Each side window of a clean bench is a glass pane pressed outwards against a frame. Design the bead that holds one upright edge of the pane from inside.

- Datum: the line where the plane of the pane's inner face meets the window reveal, at mid-height.
- The pane is 531 mm high and starts 2 mm from the reveal. Blocks below carry its weight.
- Foam tape, 6 mm wide and 3 mm thick, runs along the edge of its inner face. It should be squeezed to 2 mm.
- The reveal is steel, 535 mm high, and extends 43 mm inwards from the datum. It has M4 nuts 15 mm inwards, at mid-height and 200 mm above and below.
- The outer frame hides the first 8 mm from the reveal; the bead should not show beyond it.
- A broken pane is replaced from inside.
- Wiping is with 70% ethanol.
- Four per bench make 1,600 a year.

The bead must press on the glass in one direction and be screwed down in another, so it is an angle. It is 1.2 mm DC01, laser-cut, folded once and powder-coated against the wiping. It stays a loose part, because the pane has to come out past it.

The upstand is 8 mm high. It covers the full width of the tape, which lies from 2 to 8 mm off the reveal, and ends in line with the outer frame, so it hides none of the view. Its face stands 2 mm from the glass and squeezes the tape by a third. The face is flat only from 3.2 mm off the reveal, where the bend ends. Over the tape's first 1.2 mm it falls back by up to 0.23 mm, which still leaves a squeeze of a quarter.

The foot is 22 mm wide, with its holes 13 mm from the pressing face. A 7.6 mm screw head then sits 6 mm clear of the bend. The 5 mm holes give an M4 screw 0.5 mm of play all round for setting the squeeze.

At 529 mm long, the strip has 3 mm free at each end of the reveal and drops in without force.

The part in CadQuery (millimetres):

```python
"""Glazing strip.

The origin is on the reveal at mid-height, 2 mm inwards from the datum, in the plane of the pressing face.
X points outwards to the glass, Y away from the reveal, and Z runs along the pane's edge.
"""

import cadquery as cq

T = 1.2
BEND_R = 2                                 # inside radius of the bends
REVEAL_H = 535
REBATE = 8
PAD = 2
PANE_H = REVEAL_H - 2 * PAD
SCREW_HOLE = 5

STRIP_SCREWS = [(-13, z) for z in (-200, 0, 200)]

strip = (
    cq.Workplane("XY")
    .polyline([(-22, 0), (0, 0), (0, REBATE), (-T, REBATE), (-T, T), (-22, T)])
    .close()
    .extrude(PANE_H / 2 - 1, both=True)
    .edges(cq.selectors.NearestToPointSelector((-T, T, 0)))
    .fillet(BEND_R)
    .edges(cq.selectors.NearestToPointSelector((0, 0, 0)))
    .fillet(BEND_R + T)
)

strip = (
    strip.copyWorkplane(cq.Workplane("XZ"))
    .pushPoints(STRIP_SCREWS)
    .circle(SCREW_HOLE / 2)
    .cutBlind(-T)
)

result = strip
```
